A prosthetic thumb swings on this piece by hand and bends on it by motor. Mm; z is the swing axis, y points out along the thumb.
- Fixed lugs, with noses of 4 mm radius about z, face it at z 11 and 32.5, with 0.8 mm washers and a wave washer squeezed to 0.6 mm on top. Two 4 mm shoulder screws with M3 ends seat at z 13.9 and 29.6.
- Detent cam with a 7 mm square hole, z 11.8 to 14.6.
- Across the thumb, at (y, z): fixed 3 mm flexion pin (10, 26.5); turning 2 mm link pin (6, 30.3); a 6.95 mm round bronze nut at (15.8, 20.3) that shifts up to 1.8 outward, 27° below y.
- The thumb's ear, 5.3 thick, turns 32° in the middle; links pass outside, 11.4 apart.
- With the thumb open, the flat underside of its bearing block slopes 43° below y and lies 4.5 above the flexion pin's axis, measured square to the slope; closing lifts it away.
- In the xy plane: 2.5 mm stop pin at z 18.8, -60° from x; 3 x 2 magnet at z 26.5, -15°.
- M3 adjusting screw along y at z 22 meets the ear.
- 400 N through the nut. 200 a year.

Eleven millimetres is all that the links leave, so the bracket is 11 mm wide, with a round hub of the same diameter on the swing axis. It is milled from 7075-T6: the profile and cross holes from the side, the hub and slot from both ends.

A 5.4 mm slot takes the ear and leaves two cheeks of 2.8 mm. The nut bears in both through a slot 7 mm wide. The nut is round and the slot's flanks are flat, so its 400 N fall on two lines of 2.8 mm: 71 N/mm, with a peak contact pressure of about 570 MPa for bronze on aluminium. 7075-T6, with a yield strength of about 500 MPa, starts to yield under such a line at about 1.7 times that, 850 MPa, so the flanks hold. The slot leans by 27° so that the nut can shift as the thumb turns.

Under the hub a 7 mm square carries the detent cam, so the cam's torque does not rest on glue alone. Each shoulder screw gets a 4 mm bore to its seat and an M3 thread beyond. The flexion pin's hole is 2.98 mm, a press fit, while the link pin's is 2.03 mm and lets it turn. The stop pin is pressed 4 mm deep into the hub.

CAD program (FreeCAD, mm):

```python
"""Thumb bracket."""

import math
import FreeCAD as App
import Part
from FreeCAD import Vector

PIN = 2
PIVOT = 3
TIGHT = 0.02
FREE = 0.03
SWING_LATERAL = 15
THUMB_RANGE = 32
FLEX_AT, THUMB_LEAN = (10, 26.5), 43
ANCHOR = (-5.5, 0)
THUMB_AXIS = 8.5
BARREL_Z = -0.6
BARREL_WAY = 7
BRACKET_W, EAR_W, HUB_Z, LUG_Z, LUG_T, LUG_R = 11, 5.3, (14.6, 31.1), (8, 32.5), 3, 4
SWING_D = 4
SWING_SHOULDER = 6
SWING_THREAD = 4
SWING_DRILLED = 5.5
WASHER = (4.3, 9, 0.8)
SWING_SEATS = (LUG_Z[0] - 0.1 + SWING_SHOULDER, LUG_Z[1] + LUG_T + 0.1 - SWING_SHOULDER)
THUMB_BLOCK = (12.4, 5.2, 4.5)
TAIL = (1.3, -4.9)
HEEL_D = 2.5
HEEL_ROOT = 1.5
HEEL_Z = 18.8
HEEL_ANGLE = 45
CAM_SQUARE = (7, 1.6)
MAGNET_Z = 26.5
MAGNET_SEAT = (3.1, 2.2)
CAM_Z = LUG_Z[0] + LUG_T + WASHER[2]


def polar(r, angle):
    return r * math.cos(math.radians(angle)), r * math.sin(math.radians(angle))


FLEX = App.Placement(Vector(0, *FLEX_AT), App.Rotation(Vector(1, 0, 0), -THUMB_LEAN))


def on_bracket(y, z):
    p = FLEX.multVec(Vector(0, y, z))
    return p.y, p.z


def bore(part, at, along, d, depth, tip=False, seam=0):
    """Drills the part: flat or with the drill's point, its seam turned about the axis by an angle."""
    part = part.cut(Part.makeCylinder(d / 2, depth, at, along).rotated(at, along, seam))
    if tip:
        part = part.cut(Part.makeCone(d / 2, 0, 0.3 * d, at + along * depth, along).rotated(at, along, seam))
    return part


def outline(*corners):
    """A face through corners (x, y) or (x, y, radius)."""
    points = [Vector(c[0], c[1], 0) for c in corners]
    ends, arcs = [], []
    for i, (c, p) in enumerate(zip(corners, points)):
        if len(c) == 2:
            ends.append((p, p))
            arcs.append(None)
            continue
        u = (points[i - 1] - p).normalize()
        v = (points[(i + 1) % len(points)] - p).normalize()
        half = u.getAngle(v) / 2
        start, end = p + u * (c[2] / math.tan(half)), p + v * (c[2] / math.tan(half))
        middle = p + (u + v).normalize() * (c[2] / math.sin(half) - c[2])
        ends.append((start, end))
        arcs.append(Part.Arc(start, middle, end).toShape())
    edges = []
    for arc, a, b in zip(arcs, ends, ends[1:] + ends[:1]):
        if arc:
            edges.append(arc)
        edges.append(Part.LineSegment(a[1], b[0]).toShape())
    return Part.Face(Part.Wire(edges))


def bar(a, b, width):
    """A round-ended bar between two centres."""
    along = (b - a).normalize() * (width / 2)
    side = Vector(-along.y, along.x, 0)
    return Part.Face(Part.Wire([
        Part.LineSegment(a - side, b - side).toShape(),
        Part.Arc(b - side, b + along, b + side).toShape(),
        Part.LineSegment(b + side, a + side).toShape(),
        Part.Arc(a + side, a - along, a - side).toShape(),
    ]))


def across(face):
    """A profile drawn in (y, z), extruded over the bracket's width."""
    solid = face.extrude(Vector(0, 0, BRACKET_W))
    solid.Placement = App.Placement(Vector(-BRACKET_W / 2, 0, 0), App.Rotation(Vector(1, 1, 1), 120))
    return solid


def hub_frame(angle, z):
    """On the bracket's hub, with z pointing outward; its direction from x is the angle less 105 degrees."""
    turn = App.Rotation(Vector(0, 0, 1), angle - 90 - SWING_LATERAL) * App.Rotation(Vector(0, 1, 0), 90)
    return App.Placement(Vector(0, 0, z), turn)


r, (low, high), edge = BRACKET_W / 2, HUB_Z, THUMB_BLOCK[2] - 0.2
barrel, outward = Vector(*on_bracket(THUMB_AXIS, BARREL_Z)), Vector(*polar(1, THUMB_RANGE / 2 - THUMB_LEAN))

bracket = across(outline((0, low), (19.6, low, 3.5), (*on_bracket(THUMB_AXIS + 6.8, edge), 4.4), (*on_bracket(1, edge), 5), (7.2, high + 3, 1.6), (LUG_R + 0.5, high + 1.2, 1), (LUG_R + 0.5, high), (0, high)))
bracket = bracket.fuse(Part.makeCylinder(r, high - low, Vector(0, 0, low))).removeSplitter()

gap = outline((-EAR_W / 2 - 0.05, 3.6, 1.6), (EAR_W / 2 + 0.05, 3.6, 1.6), (EAR_W / 2 + 0.05, 30), (-EAR_W / 2 - 0.05, 30))
bracket = bracket.cut(gap.extrude(Vector(0, 0, 30)).translated(Vector(0, 0, low)))

# square for the detent cam
half, corner = CAM_SQUARE[0] / 2, CAM_SQUARE[1]
square = outline((-half, -half, corner), (half, -half, corner), (half, half, corner), (-half, half, corner))
square = square.extrude(Vector(0, 0, low - CAM_Z)).translated(Vector(0, 0, CAM_Z))
bracket = bracket.fuse(square).removeSplitter()

bracket = bracket.cut(across(bar(barrel - outward * 0.3, barrel + outward * 1.8, BARREL_WAY)))
bracket = bore(bracket, Vector(-r, *FLEX_AT), Vector(1, 0, 0), PIVOT - TIGHT, BRACKET_W)
bracket = bore(bracket, Vector(-r, *on_bracket(*ANCHOR)), Vector(1, 0, 0), PIN + FREE, BRACKET_W)

for z, seat, along in zip((CAM_Z, high), SWING_SEATS, (1, -1)):
    bracket = bore(bracket, Vector(0, 0, z), Vector(0, 0, along), SWING_D, abs(seat - z))
    bracket = bore(bracket, Vector(0, 0, seat), Vector(0, 0, along), 3, SWING_THREAD + 0.8)
    # the seam lies where the heel's bore breaks in
    bracket = bore(bracket, Vector(0, 0, seat), Vector(0, 0, along), 2.5, SWING_DRILLED, tip=True, seam=-40)

frame = hub_frame(HEEL_ANGLE, HEEL_Z)
at, inward = frame.multVec(Vector(0, 0, r)), frame.Rotation.multVec(Vector(0, 0, -1))
bracket = bore(bracket, at, inward, HEEL_D - TIGHT, r - HEEL_ROOT, seam=45)
bracket = bore(bracket, at, inward, HEEL_D - 0.2, r - HEEL_ROOT + 0.6, tip=True, seam=45)

frame = hub_frame(90, MAGNET_Z)
at, inward = frame.multVec(Vector(0, 0, r)), frame.Rotation.multVec(Vector(0, 0, -1))
bracket = bore(bracket, at, inward, *MAGNET_SEAT, tip=True)
bracket = bore(bracket, Vector(0, -r, on_bracket(*TAIL)[1]), Vector(0, 1, 0), 3, 10)

result = bracket
Part.show(result)
```
